The squeegee of a scrubbing robot is raised by an arm that tilts 12° about a level pivot. This part is the arm's left side, and it also takes the lifting actuator. Quantity: 300 a year.

Datum is the pivot axis, with the squeegee down. The pivot is a 10 mm pin in a flanged bush 10 × 12 × 8, its flange 1.5 mm thick and on the outside. The arm's cross beam, 25 mm fore and aft by 30 mm high, butts against the inner face; its middle is 22.5 mm behind the pivot and 31 mm below it. The actuator's eye, 19.6 mm wide, lies against the same face 110 mm above the pivot, on a 10 mm shoulder screw with 8 mm of M8 thread. It works level with 500 N, at most 750 N.

Between the beam's end and the fixed hanger outside there are 10.75 mm. Dirty water splashes here.

One flat plate joins the three points, so nothing has to be bent or built up. It is laser-cut from 8 mm S235. That thickness equals the bush's length and the screw's thread. With the 1.5 mm flange it takes 9.5 of the 10.75 mm and leaves 1.25 mm of side play for the spread of the weldments.

At the pivot the actuator's peak makes 750 N × 110 mm = 82.5 N m. The plate is about 50 mm wide there, and with the 12 mm hole taken out the stress is near 30 MPa. Upward it tapers to an 11 mm radius round the tapped hole.

The outline passes 5 mm outside the free corners of the beam, which gives a ledge for the weld. The bush hole is reamed in line with the other side plate after welding, the M8 hole is tapped, and the arm is powder coated against the water.

The part in OpenSCAD (millimetres):

```openscad
// Arm lever, with the squeegee down. The pivot axis lies at y = 60, z = 95; y points to the rear, z up, and the outer face is x = 0.

$fn = 96;

LUG = 8;
PIVOT_Y = 60;
BUSH_D = 12;
ARM_Z = 95;
LEVER = 110;
BEAM_Z = 51.5;
ARM_BEAM = [25, 30];
SWING_BEAM = [120, 50, 25];
// the middle height and the rear face of the cross beam
ROLL_Z = BEAM_Z + SWING_BEAM[2] / 2;
BEAM_REAR = 95;

low = ROLL_Z - ARM_BEAM[1] / 2;
high = ROLL_Z + ARM_BEAM[1] / 2;
corners = [
    [BEAM_REAR - ARM_BEAM[0], low, 5],
    [BEAM_REAR, low, 5],
    [BEAM_REAR, high, 5],
    [PIVOT_Y, ARM_Z + LEVER, 11],
    [PIVOT_Y, ARM_Z, 15]
];

// The face inside a belt laid round corners [x, y, radius].
module belt(corners) {
    hull()
        for (c = corners)
            translate([c[0], c[1]]) circle(r = c[2]);
}

// A plate that stands along the robot: its sketch is in y and z, and it grows toward +x.
module plate(thick) {
    rotate([90, 0, 90]) linear_extrude(thick) children();
}

plate(LUG)
    difference() {
        belt(corners);
        translate([PIVOT_Y, ARM_Z]) circle(d = BUSH_D);
        translate([PIVOT_Y, ARM_Z + LEVER]) circle(d = 8);
    }
```
